The underside of a drone's outer wing is a 0.8 mm plastic skin, and when the aircraft stands on the ground the wing's own weight squeezes it lengthwise, so strips inside have to keep it from buckling. Four such strips run along each wing, starting 1,406 mm out from the aircraft's middle at 10, 25, 38 and 60% of a 612 mm chord, and must stop before an end rib at 2,921 mm; the surface is straight along each line, and the ribs between are notched to let the strips through. With eight in each aircraft, 240 are needed a year, as light as possible.

Stiffness for its mass is all that counts here, and spruce with its grain along the strip is hard to beat. It also glues easily to skin and ribs.

I stand the strip on edge, 3 mm wide and 5 mm deep. Its second moment is 3 × 5³ / 12 = 31 mm⁴, where 90 mm of 0.8 mm skin has only 3.8 mm⁴, and spruce is the stiffer material as well. Laid flat, the same strip would have 11 mm⁴.

The depth stays constant, so the piece is planed strip sawn to 1,512 mm, with no shaping. Because the surface is straight along each line, the strip lies on it without being bent. All four positions use the same piece. A depth of only 5 mm also keeps the notches in the ribs shallow.

The model, in CadQuery:

```python
"""Outer lower stringer. Its origin is at its inboard end, on the edge that is glued to the skin; X runs along the strip and Y into the wing."""

import cadquery as cq

STRINGER = 3
STRINGERS = {"Inner upper stringer": (1, [(301, 0.123 + 0.041 * k) for k in range(18)], ((0, 12), (1090, 12))),
             "Inner lower stringer": (-1, [(301, share) for share in (0.07, 0.145, 0.236, 0.355, 0.46, 0.56, 0.645, 0.77, 0.86)], ((0, 5), (1090, 5))),
             "Outer upper stringer": (1, [(1406, 0.11 + 0.06 * k) for k in range(10)], ((0, 16), (650, 7.5), (1070, 4.5), (1512, 4.5))),
             "Outer lower stringer": (-1, [(1406, share) for share in (0.1, 0.25, 0.38, 0.6)], ((0, 5), (1512, 5))),
             "Short stringer": (-1, [(1406, 0.5), (2050, 0.5)], ((0, 4.5), (550, 4.5)))}
name = "Outer lower stringer"

depths = STRINGERS[name][2]
result = (
    cq.Workplane("XY")
    .polyline([(0, 0), (depths[-1][0], 0), *depths[::-1]])
    .close()
    .extrude(STRINGER / 2, both=True)
)
```
